This piece joins a small quadcopter's motor to its arm. Datum: floor under the motor axis, x outward, z up, mm.

- Motor: 7.0 can, 20 long, front face at z 29.5, nose 2.5 across. Sheds 2 W; stall torque 2.3 mN m; pulls out by hand.
- Propeller hub: underside at z 33.3.
- Arm: 3.5 × 5, centre z 27.5, end at x −8. A 1.4 screw from +y at x −12.7 threads into it.
- Four 0.6 leads, plugs already fitted, enter the arm's open underside; the motor's rise near x −6.
- Lamp holder: seats at z 24 and x −9.5. Its prongs need a tunnel 2.8 × 3.4 at z 21.6 and catch at x −7, spread to 3.4.
- Motor's lower cup: 8.8 across, z 2.4 to 12.8; must be retained. Its pocket, 1.4 wide × 1.8 high, faces +x at z 5.6, floor at x 3.8.
- 8 N push at the motor, up or down; dry or humid air.
- 300,000 a year.

Nylon changes size with moisture, so the motor is not pressed into a full bore. Three lands 6.9 across grip the 7.0 can, and the bore between them is 7.15, so the ring springs. Plain nylon gives that spring and suits injection moulding with side cores.

The barrel is a stack of ribs with 1.9 slots between them, which let air reach the can. The can stops against a 1.5 top plate. A collar round the shaft ends 0.6 below the propeller hub.

The arm enters a socket 7.5 deep with crush ribs, and the screw passes freely through a side boss to bite in the arm. A slit 1.4 wide runs underneath, so two leads abreast are laid in with their plugs on.

Outside, a fin reaches down to z 2.7. Its web is 0.8 thick inside a 2.0 rim, to save mass. A barb near its tip enters the cup's pocket and keeps cup and motor in; a fingernail under the tip frees it.

CAD program (build123d, mm):

```python
"""Pod."""

import math
from build123d import *

ON_BASE = (Align.CENTER, Align.CENTER, Align.MIN)
FINE_DRAFT = 0.6
LEAD_IN = 0.3
CAN_GRIP, CAN_PLAY = 0.1, 0.15  # pod and cup grip the can on three lands and clear it between them, so their rings give like springs
SLACK = 0.2  # between two mouldings that must latch or close
SEAT_PLAY, CRUSH_RIB_D, CRUSH = 0.2, 0.5, 0.03  # a moulded seat clears its piece and holds it on crush ribs, each pressed in so far
ARM_R = 73
CLEAR_D = 1.5
BOOM_W, BOOM_H, BOOM_CORNER = 3.5, 5, 0.4
GROOVE_H = 1.3
BOOM_Z = 27.5
BOOM_ROOT_R, BOOM_L = 13, 52
BOOM_END = BOOM_ROOT_R + BOOM_L - ARM_R
MOTOR_D = 7
MOTOR_TOP = 29.5
POD_TOP, POD_BOTTOM, POD_R = 31, 19, 4.6
RIB_T, RIB_PITCH, RIB_EDGE = 1.5, 3.5, 0.5
SLOT_INNER, SLOT_OUTER = -4.7, (6.2, 6.8, 6.8)
PLATE_REACH = 7.2
RIBS = [(PLATE_REACH, 4.4), (7.4, 2.6), (7.9, 2.6), (7.9, 2.6)]  # from the top: reach, and width of the blunt end
WEB_R, WEB_REACH, WEB_END_W = 4, 6.8, 2.3
COLLAR_D, COLLAR_H, COLLAR_BORE, COLLAR_EDGE = 4.6, 1.7, 3, 0.35
SOCKET_END, SOCKET_W, SOCKET_BOTTOM = -15.5, 5.5, 24
BLOCK_END, BLOCK_W = -9.5, 4.7
TUNNEL_W, TUNNEL_H, TUNNEL_Z = 2.8, 3.4, 21.6  # takes the lamp holder's prongs
SHAFTWAY_X, SHAFTWAY_W = (-7, -5.3), 3.5  # the leads rise here, and the prongs catch behind its shoulders
SLIT_W = 1.4  # open underneath from shaftway to mouth: the leads are laid in with their plugs on
POD_SCREW_X, POD_BOSS_D, POD_BOSS_Y = -12.7, 2.9, 3.9
MARK_D, FIN_MARK_D, MARK_DEPTH = 2.4, 1.5, 0.1
FIN_T, FIN_WEB, FIN_RIM, FIN_EDGE = 2, 0.8, 0.9, 0.3
FIN_INNER, FIN_TIP_Z, FIN_TIP_W = 4.6, 2.7, 1.6
FIN_NECK, FIN_KNEE, FIN_KNEE_H, FIN_BELLY = (8.7, 26.4), (11.5, 24.4), 1, (9.3, 13.2)
FIN_HOLES = [(9.1, 21.8, 1.7), (7.7, 15.4, 1.9), (6.5, 9, 1.5)]  # x, z, width
FIN_HOLE_L, FIN_HOLE_LEAN = 4.4, 10
FIN_MARKS = [(9.1, 18.5), (7.1, 12.1)]
CATCH_X, CATCH_W, CATCH_Z = 3.9, 1.2, (4.9, 6.3)  # the fin's barb, in a pocket of the cup


def boom_seat(mouth, floor):
    """The room for a boom between two places along x: a lead-in at the mouth, and two crush ribs on each wall."""
    way, lean = math.copysign(1, floor - mouth), math.tan(math.radians(FINE_DRAFT))
    opening, stand = 2 * abs(floor - mouth) * lean, CRUSH_RIB_D / 2 - CRUSH
    ribs = [(BOOM_W / 2 - BOOM_CORNER - 0.2, z * (BOOM_H / 2 + stand)) for z in (1, -1)]
    ribs += [(BOOM_W / 2 - (z + BOOM_H / 2) * lean + stand, z) for z in (BOOM_H / 4, -BOOM_H / 4)]
    with BuildPart() as seat:
        for x, more in ((mouth, LEAD_IN + opening), (mouth + way * LEAD_IN, opening), (floor, 0)):
            with BuildSketch(Plane.YZ.offset(x)):
                with Locations((0, BOOM_Z)):
                    Rectangle(BOOM_W + SEAT_PLAY + more, BOOM_H + SEAT_PLAY + more)
        loft(ruled=True)
        with BuildSketch(Plane.YZ.offset(floor)):
            with Locations(*[(side * y, BOOM_Z + z) for y, z in ribs for side in (1, -1)]):
                Circle(CRUSH_RIB_D / 2)
        extrude(amount=mouth + 2 * way * LEAD_IN - floor, mode=Mode.SUBTRACT)
    return seat.part


def can_seat(mouth, floor):
    """The room for the 7 mm can between two heights: a clear bore with three flat lands, and a lead-in."""
    way, r = math.copysign(1, floor - mouth), (MOTOR_D - CAN_GRIP) / 2
    with BuildPart() as seat:
        with BuildSketch(Plane.XY.offset(mouth)):
            Circle((MOTOR_D + CAN_PLAY) / 2)
            RegularPolygon(r, 3, major_radius=False, rotation=180, mode=Mode.INTERSECT)
        extrude(amount=floor - mouth)
        with BuildSketch(Plane.XZ):
            Polygon((0, mouth), (r + LEAD_IN, mouth), (r - LEAD_IN, mouth + 2 * way * LEAD_IN), (0, mouth + 2 * way * LEAD_IN), align=None)
        revolve(axis=Axis.Z)
    return seat.part


def rib_plan(z, r, reach, end_w):
    """A ring round the motor, drawn out on tangents to a blunt end on the fin."""
    corner = Vector(reach, end_w / 2)
    touch = math.atan2(corner.Y, corner.X) + math.acos(r / corner.length)
    x, y = r * math.cos(touch), r * math.sin(touch)
    with BuildSketch(Plane.XY.offset(z)) as plan:
        with BuildLine():
            Polyline((x, -y), (reach, -end_w / 2), (reach, end_w / 2), (x, y))
            ThreePointArc((x, y), (-r, 0), (x, -y))
        make_face()
    return plan.sketch


def pod_rib(k):
    """The k-th rib from the top, with rounded edges; the slots and the draft pare its two faces."""
    with BuildPart() as rib:
        extrude(rib_plan(POD_TOP - k * RIB_PITCH + 0.1, POD_R, *RIBS[k]), -RIB_T - 0.2)
        fillet(rib.edges().filter_by(Axis.Z, reverse=True), RIB_EDGE)
    return rib.part


def pod_head():
    """Ribbed barrel, boom socket and lead block, before the slots and bores."""
    with BuildPart() as head:
        with BuildSketch(Plane.YZ):
            with Locations((0, (POD_TOP + SOCKET_BOTTOM + 0.1) / 2)):
                Rectangle(SOCKET_W, POD_TOP + 0.1 - SOCKET_BOTTOM)
            fillet(vertices().group_by(Axis.Y)[-1], RIB_EDGE + 0.1)
        extrude(amount=SOCKET_END)
        with Locations((BLOCK_END / 2, 0, POD_BOTTOM)):
            Box(-BLOCK_END, BLOCK_W, SOCKET_BOTTOM - POD_BOTTOM, align=ON_BASE)
        extrude(rib_plan(POD_BOTTOM + RIB_T / 2, WEB_R, WEB_REACH, WEB_END_W), POD_TOP - POD_BOTTOM - RIB_T)
        for k in range(len(RIBS)):
            add(pod_rib(k))
        with BuildSketch(Plane.XZ):
            with Locations((0, (POD_TOP + POD_BOTTOM) / 2)):
                Rectangle(-4 * SOCKET_END, POD_TOP - POD_BOTTOM)
        extrude(amount=POD_R + 1, both=True, taper=FINE_DRAFT, mode=Mode.INTERSECT)
    return head.part


def pod_motor_room():
    """What is cored from below: the seat for the 7 mm can, the collar's bore and the way up for the leads."""
    mouth = POD_BOTTOM + 0.1
    with BuildPart() as room:
        Cylinder((MOTOR_D - CAN_GRIP) / 2 + LEAD_IN, mouth, align=ON_BASE)
        add(can_seat(mouth, MOTOR_TOP))
        with Locations((0, 0, MOTOR_TOP)):
            Cone(COLLAR_BORE / 2, COLLAR_BORE / 2 - 0.05, POD_TOP + COLLAR_H - MOTOR_TOP, align=ON_BASE)
        with Locations((sum(SHAFTWAY_X) / 2, 0, 0)):
            Box(SHAFTWAY_X[1] - SHAFTWAY_X[0], SHAFTWAY_W, POD_BOTTOM, align=ON_BASE)
        extrude(room.faces().filter_by(Plane.XY).filter_by_position(Axis.Z, POD_BOTTOM, POD_BOTTOM)[0], BOOM_Z + BOOM_H / 2 - POD_BOTTOM, taper=FINE_DRAFT)
    return room.part


def pod_boom_room():
    """What is cored along the arm: the boom's seat, the slit for the leads and the lamp holder's tunnel."""
    end, top = sum(SHAFTWAY_X) / 2, BOOM_Z - BOOM_H / 2 + GROOVE_H + SLACK
    with BuildPart() as room:
        add(boom_seat(SOCKET_END, BOOM_END))
        with BuildSketch(Plane.YZ.offset(end)):
            with Locations((0, top)):
                Rectangle(SLIT_W, top - POD_BOTTOM + SLACK, align=(Align.CENTER, Align.MAX))
        extrude(amount=SOCKET_END - end, taper=-FINE_DRAFT)
        with Locations(((BLOCK_END + end) / 2, 0, TUNNEL_Z)):
            Box(end - BLOCK_END, TUNNEL_W, TUNNEL_H)
    return room.part


with BuildPart() as pod:
    with BuildSketch(Plane.XZ) as fin:
        with BuildLine():
            knee_low, tip_out = (FIN_KNEE[0], FIN_KNEE[1] - FIN_KNEE_H), (FIN_INNER + FIN_TIP_W, FIN_TIP_Z)
            Polyline((FIN_INNER, FIN_TIP_Z), (FIN_INNER, MOTOR_TOP), (PLATE_REACH, MOTOR_TOP))
            ThreePointArc((PLATE_REACH, MOTOR_TOP), FIN_NECK, FIN_KNEE)
            Line(FIN_KNEE, knee_low)
            ThreePointArc(knee_low, FIN_BELLY, tip_out)
            Line(tip_out, (FIN_INNER, FIN_TIP_Z))
        make_face()
        fillet(fin.vertices().group_by(Axis.Y)[0] + fin.vertices().group_by(Axis.X)[-1], 2 * FIN_EDGE)
    extrude(amount=FIN_T / 2, both=True)
    fillet([e for e in pod.edges().filter_by(Axis.Y, reverse=True) if e.center().Z < MOTOR_TOP - 0.1], FIN_EDGE)
    for side in (1, -1):  # the web lies sunk inside a rim
        with BuildSketch(Plane.XZ.offset(side * FIN_WEB / 2)):
            with BuildLine():
                top, knee = (FIN_INNER + FIN_RIM, FIN_NECK[1]), (FIN_KNEE[0] - FIN_RIM, FIN_KNEE[1] - FIN_KNEE_H + 0.3)
                low = (FIN_INNER + FIN_RIM + 0.5, FIN_TIP_Z + 2.8)
                Polyline(low, (top[0], low[1]), top, (FIN_NECK[0] - FIN_RIM - 0.3, FIN_NECK[1]), knee)
                ThreePointArc(knee, (FIN_BELLY[0] - FIN_RIM, FIN_BELLY[1]), low)
            make_face()
        extrude(amount=side * FIN_T, mode=Mode.SUBTRACT)
    with BuildSketch(Plane.XZ):
        for x, z, width in FIN_HOLES:
            with Locations((x, z)):
                Ellipse(width / 2, FIN_HOLE_L / 2, rotation=-FIN_HOLE_LEAN)
    extrude(amount=FIN_T, both=True, mode=Mode.SUBTRACT)
    with BuildSketch(Plane.XZ):  # ejector pads on the web
        with Locations(*FIN_MARKS):
            Circle(FIN_MARK_D / 2)
    extrude(amount=FIN_WEB / 2 + MARK_DEPTH, both=True)
    add(pod_head())
    for k, outer in enumerate(SLOT_OUTER):  # cooling slots between the ribs
        with BuildSketch(Plane.XZ):
            with Locations(((SLOT_INNER + outer) / 2, POD_TOP - RIB_T / 2 - RIB_PITCH * (k + 0.5))):
                SlotOverall(outer - SLOT_INNER, RIB_PITCH - RIB_T - 0.1)
        extrude(amount=POD_R + 0.1, both=True, taper=-FINE_DRAFT, mode=Mode.SUBTRACT)
    with Locations((0, 0, MOTOR_TOP)):
        Cylinder(COLLAR_D / 2, POD_TOP + COLLAR_H - MOTOR_TOP, align=ON_BASE)
    fillet(pod.faces().sort_by(Axis.Z)[-1].edges(), COLLAR_EDGE)
    with BuildSketch(Plane.XZ):
        with Locations((POD_SCREW_X, BOOM_Z)):
            Circle(POD_BOSS_D / 2)
    extrude(amount=-POD_BOSS_Y)
    with BuildSketch(Plane.XZ):
        with Locations((POD_SCREW_X, BOOM_Z)):
            Circle(CLEAR_D / 2)
    extrude(amount=-POD_BOSS_Y, mode=Mode.SUBTRACT)
    with BuildSketch(Plane.XZ.offset(SOCKET_W / 2)):  # ejector mark opposite the screw
        with Locations((POD_SCREW_X, BOOM_Z)):
            Circle(MARK_D / 2)
    extrude(amount=-MARK_DEPTH, mode=Mode.SUBTRACT)
    add(pod_motor_room(), mode=Mode.SUBTRACT)
    add(pod_boom_room(), mode=Mode.SUBTRACT)
    with BuildSketch(Plane.XZ):  # keeps cup and motor in, and steadies the fin; a fingernail under the fin's tip lets it go
        root = FIN_INNER + FIN_EDGE
        Polygon((root, CATCH_Z[0]), (FIN_INNER - 0.1, CATCH_Z[0]), (CATCH_X, CATCH_Z[1] - 0.4), (CATCH_X, CATCH_Z[1]), (root, CATCH_Z[1]), align=None)
    extrude(amount=CATCH_W / 2, both=True)

result = pod.part
```
